We need the back cover of a small alarm clock, which is also its bell. Datum: the centre arbor's axis and the plane of three post tops, seen from behind, x right and y up.

- Posts: M1.6, 6.2 mm out at 30°, 150° and 270°.
- Passing through: 3 mm knob necks at (0, 0) and (-12.2, 4.7); 4.6 mm keys at (-1.1, -12.9) and (15.5, 2); a 4.8 mm button at (0, 22).
- A regulator tab, 1.6 mm wide and 0.5 mm thick, swings at radius 7.3 mm about (-19.5, -2.8), from -45° to +1°. It ends 0.4 mm above the posts.
- The hammer strikes outward at 106° and radius 27 mm, 3.8 to 5.7 mm below the datum.
- Barrel teeth reach radius 26.6 mm, 7.3 to 8.7 mm below it.
- The case opening is 57.5 mm.

Both knobs turn anticlockwise only, and the user must see this. Expect up to 90 blows a second. Dry rooms; 20,000 a year.

The cover has to ring, keep dust out and let six controls through. I draw it from 0.5 mm brass C260, which stands the draw and rings. It is tumbled and lacquered.

At 55 mm outside, the inner wall lies at radius 27 mm, where the hammer meets it. That clears the barrel teeth by 0.4 mm and the case opening by 1.25 mm. The rim is 9 mm deep, so it runs 2.8 mm past the hammer's contact. The only fixings are three 1.8 mm holes near the centre, which leave the rim free.

Outside radii are 1 mm, two thicknesses, to suit drawing, and a bevel joins face and rim. Holes are pierced after the draw so that they stay round and in place: 4 mm for the knob necks, 5.2 mm for the keys and 5.8 mm for the button. The regulator's slot is 2.2 mm wide and its ends stop the tab. Two arrows, coined 0.15 mm deep beside the knobs, show the direction.

CAD program (CadQuery, mm):

```python
"""Cover, seen from behind. z = 0 is its outer face; the post tops, the brief's datum, are at z = -0.5."""

from math import cos, radians, sin, sqrt
import cadquery as cq


def polar(r, angle):
    return cq.Vector(r * cos(radians(angle)), r * sin(radians(angle)), 0)


SHEET = 0.5
COVER_D = 55
BEVEL = (1.8, 1.2)
COVER_H = 9
ARROW_R, ARROW_ARC, ARROW_DEPTH = 5, 36, 0.15
SLOT_R = 7.3
SLOT_FROM = -43
SLOT_ARC = 42
SLOT_W = 2.2
MODULE = 0.3
BARREL_N = 72
CENTRE_N = 14
TRIP_N = 70
SETTING_N = 17


def meshed(place, teeth, angle):
    return place + polar(MODULE * teeth / 2, angle)


CENTRE, ALARM, BUTTON, BALANCE = (
    cq.Vector(0, 0, 0), cq.Vector(15.5, 2, 0), cq.Vector(0, 22, 0), cq.Vector(-19.5, -2.8, 0)
)
TIME, SETTER = meshed(CENTRE, BARREL_N + CENTRE_N, 265), meshed(CENTRE, TRIP_N + SETTING_N, 159)
POSTS = [polar(6.2, a) for a in (30, 150, 270)]
ARROWS = [(CENTRE, -30), (SETTER, 140)]  # both knobs are turned anticlockwise only


def drawn_cup(d, height):
    """Bevelled shell, its face on z = 0 and its rim below."""
    return (
        cq.Workplane("XZ")
        .polyline([(0, -height), (d / 2, -height), (d / 2, -BEVEL[1]), (d / 2 - BEVEL[0], 0), (0, 0)])
        .close()
        .revolve(360, (0, 0), (0, 1))
        .edges("%CIRCLE and (not <Z)")
        .fillet(2 * SHEET)  # drawing radii
        .faces("<Z")
        .shell(-SHEET)
    )


def arc_slot(radius, start, arc, width, centre=BALANCE):
    end, middle = start + arc, start + arc / 2
    inner, outer = radius - width / 2, radius + width / 2
    first = centre + polar(outer, start)
    return (
        cq.Workplane("XY")
        .moveTo(first.x, first.y)
        .threePointArc(centre + polar(outer, middle), centre + polar(outer, end))
        .threePointArc(centre + polar(radius, end) + polar(width / 2, end + 90), centre + polar(inner, end))
        .threePointArc(centre + polar(inner, middle), centre + polar(inner, start))
        .threePointArc(centre + polar(radius, start) + polar(width / 2, start - 90), first)
        .close()
    )


def arrow():
    base, side = 1.1, 1.4
    h = sqrt(side**2 - (base / 2) ** 2)
    head = (
        cq.Workplane("XY")
        .polyline([(-base / 2, -h / 3), (base / 2, -h / 3), (0, 2 * h / 3)])
        .close()
        .extrude(-ARROW_DEPTH)
        .translate((ARROW_R, 0.3, 0))
        .rotate((0, 0, 0), (0, 0, 1), ARROW_ARC / 2)
    )
    return arc_slot(ARROW_R, -ARROW_ARC / 2, ARROW_ARC, 0.35, CENTRE).extrude(-ARROW_DEPTH).union(head)


result = drawn_cup(COVER_D, COVER_H)
for d, *places in ((5.8, BUTTON), (5.2, TIME, ALARM), (4, CENTRE, SETTER), (1.8, *POSTS)):
    result = result.cut(cq.Workplane("XY").pushPoints(places).circle(d / 2).extrude(COVER_H, both=True))
result = result.cut(arc_slot(SLOT_R, SLOT_FROM, SLOT_ARC, SLOT_W).extrude(1, both=True))
for place, angle in ARROWS:
    result = result.cut(arrow().rotate((0, 0, 0), (0, 0, 1), angle).translate(place))
```
